The housing of a vertical swivel: a spindle from the drop arm below turns in it, and it hangs in the jib arm above. Heights z are from the drop arm's top face.

- Bearing cups: 105 × 16 mm, back face at z = 41; 95 × 17.5 mm, back face at z = 104.
- Spindle: 75 mm at most; its 80 mm nut lies above z = 127.
- Seal: 105 × 10 mm, from z = 2.5. Grease arrives from the side at z = 21.5.
- Flange, z = 14 to 29, bore 130.4 mm, welded on from both sides.
- Arm's end plate, z = 29 to 44, bore 116 mm, centres the part.
- Above that the arm is 117 mm wide inside; its roof is at z = 200 on the axis and falls forward at 45°.
- Friction clamp, bore 124 mm, z = 0 to 10.
- Grease cap: 95 mm, 6 mm skirt, pressed into the top.
- Bending: 3.6 kN m. 60 a year.

Everything here is round about one axis and a flange is welded on, so I turn it from heavy S355 tube. Bearing seats, pilot and friction drum are finished after welding, which would otherwise pull them out of line.

From below, the outside is a 124 mm drum that starts 1.5 mm clear of the drop arm, a 130 mm collar for the flange, a 115.9 mm pilot, and a 112 mm body that leaves 2.5 mm to each side of the arm. It ends at z = 134, about 10 mm under the sloping roof at its front edge.

Inside, a 98 mm bore leaves the lower cup a 3.5 mm shoulder, and 86 mm leaves the upper one 4.5 mm. The thinnest wall is 5.5 mm, in the pilot round the lower cup; even with the full moment there, 3.6e6 / 49,900 = 72 MPa.

A 5 mm cross hole at z = 21.5 opens between seal and lower cup, so grease enters behind the seal.

The part in build123d (millimetres):

```python
"""Swivel barrel."""

from build123d import *

EDGE = 1
SLIP = 0.1
CUP_FIT = 0.045
GREASE_CROSS_D = 5
DRUM_D, DRUM_FROM, DRUM_TO = 124, 1.5, 11
ROUND_T = 15
ROUND_Z = 1065
NECK_BEARING, SWIVEL_BEARING = (75, 105, 20, 16), (60, 95, 23, 17.5)  # 32915 below and 32012 above
BARREL_D, BARREL_PILOT_D, BARREL_FROM, BARREL_TO, SWIVEL_SHOULDERS = 112, 116, DRUM_FROM, 134, (41, 104)
BARREL_BORES = (98, 86)
BARREL_STEP = 94
BARREL_COLLAR_D = 130
DROP_TOP = 1036
UP = (Align.CENTER, Align.CENTER, Align.MIN)
CUT = Mode.SUBTRACT


def outline(points, radii=None):
    """A closed sketch through the points; radii rounds the corners named by their number."""
    face = Face(Wire.make_polygon(points))
    for k, radius in (radii or {}).items():
        face = face.fillet_2d(radius, [min(face.vertices(), key=lambda v: (Vector(v) - Vector(points[k])).length)])
    return face if face.normal_at().Z > 0 else -face


def half_section(outside, inside=None, edge=EDGE, own=None):
    """Half the section of a turned piece. Both lists hold (diameter, from z, to z); every outer corner is chamfered.
    own gives a corner, as (diameter, z), a size of its own: an outer one its chamfer, an inner one its radius."""
    inside, own = inside or [(0, outside[0][1], outside[-1][2])], own or {}
    names = [(d, z) for d, *ends in outside for z in ends] + [(d, z) for d, *ends in inside for z in ends][::-1]
    corners, points, radii = [Vector(d / 2, z) for d, z in names], [], {}
    for name, before, here, after in zip(names, corners[-1:] + corners, corners, corners[1:] + corners[:1]):
        a, b = before - here, after - here
        size = own.get(name, min(edge, 0.4 * a.length, 0.4 * b.length))
        if size and here.X and b.cross(a).Z > 0:
            points += [here + a.normalized() * size, here + b.normalized() * size]
        else:
            if own.get(name):
                radii[len(points)] = size
            points.append(here)
    return Plane.XZ * outline(points, radii)


def rod_at(start, way, d, length, mode=Mode.ADD):
    with Locations(Plane(start, z_dir=way)):
        Cylinder(d / 2, length, align=UP, mode=mode)


SWIVEL_JOINT = ROUND_Z - DROP_TOP

(low, high), foot, top = SWIVEL_SHOULDERS, SWIVEL_JOINT - ROUND_T, SWIVEL_JOINT + ROUND_T
with BuildPart() as part:
    revolve(half_section([(DRUM_D, BARREL_FROM, DRUM_TO), (BARREL_COLLAR_D, DRUM_TO, SWIVEL_JOINT), (BARREL_PILOT_D - SLIP, SWIVEL_JOINT, top), (BARREL_D, top + 2, BARREL_TO)],
                         [(NECK_BEARING[1] - CUP_FIT, BARREL_FROM, low), (BARREL_BORES[0], low, BARREL_STEP), (BARREL_BORES[1], BARREL_STEP, high), (SWIVEL_BEARING[1] - CUP_FIT, high, BARREL_TO)],
                         0.5, {(BARREL_PILOT_D - SLIP, top): 0}), Axis.Z)
    rod_at((0, 0, foot + ROUND_T / 2), (-1, 0, 0), GREASE_CROSS_D, BARREL_COLLAR_D, CUT)

result = part.part
```
